In a tube joint for dry gas at 17.2 bar, this ring makes the seal between a copper tube, 3.175 mm nominal and up to 3.25 mm, and the cone of the port. From the port's mouth face the cone runs inwards at 20 degrees to the axis, from 5.2 mm diameter to 3.3 mm at 2.6 mm depth. Behind the ring comes a back ferrule with a 3.8 mm nose tapered at 25 degrees to the axis. Its nose edge stands 2.3 mm outside the mouth when the nut is finger tight, and this ring must turn that nose inwards on to the tube. The nut then advances 0.95 mm, and its bore around the ring is 6.7 mm. Each joint uses a new ring, and 8,000 a year are wanted.

The ring has to yield on to copper tube and still seal against the port, so it is brass C360, turned and reamed from bar with both cones and the bore in one chucking.

Its nose flank is 15 degrees, shallower than the port's 20, so the 3.8 mm nose edge touches first, 1.9 mm inside the mouth. Pushing it further closes the nose on the tube. The 3.26 mm bore leaves only 0.04 mm a side on nominal tube and still passes 3.25 mm.

The rear carries a 90 degree cone, 4.6 mm at its mouth. The back ferrule's nose enters it by 0.4 mm and is pressed inwards as the nut advances. With the ring 4.6 mm long, that nose stands at the required 2.3 mm.

The outside is 5.8 mm, which slides in the nut with 0.45 mm a side. A flat 0.27 mm wide at the nose avoids a feather edge.

CAD program (CadQuery, mm):

```python
"""Front ferrule, nose down: z = 0 is the nose, 1.9 inside the port's mouth when finger tight, and +Z points out of the port."""

from math import radians, tan
import cadquery as cq

FERRULE_D = 5.8
FERRULE_BORE = 3.26  # No. 30 reamer, for tube up to 3.25
NOSE_D = 3.8
FRONT_L = 4.6
FRONT_ANGLE = 15  # under the cone's angle, so that the nose wedges first
MOUTH_D = 4.6  # the front ferrule's 90 degree rear cone
FRONT_CONE_L = (FERRULE_D - NOSE_D) / 2 / tan(radians(FRONT_ANGLE))

ferrule = (
    cq.Workplane("XZ")
    .polyline([
        (0, 0),
        (NOSE_D / 2, 0),
        (FERRULE_D / 2, FRONT_CONE_L),
        (FERRULE_D / 2, FRONT_L),
        (0, FRONT_L),
    ])
    .close()
    .revolve(360, (0, 0), (0, 1))
    .faces(">Z")
    .workplane(origin=(0, 0, FRONT_L))
    .cskHole(FERRULE_BORE, MOUTH_D, 90)
)

result = ferrule
```
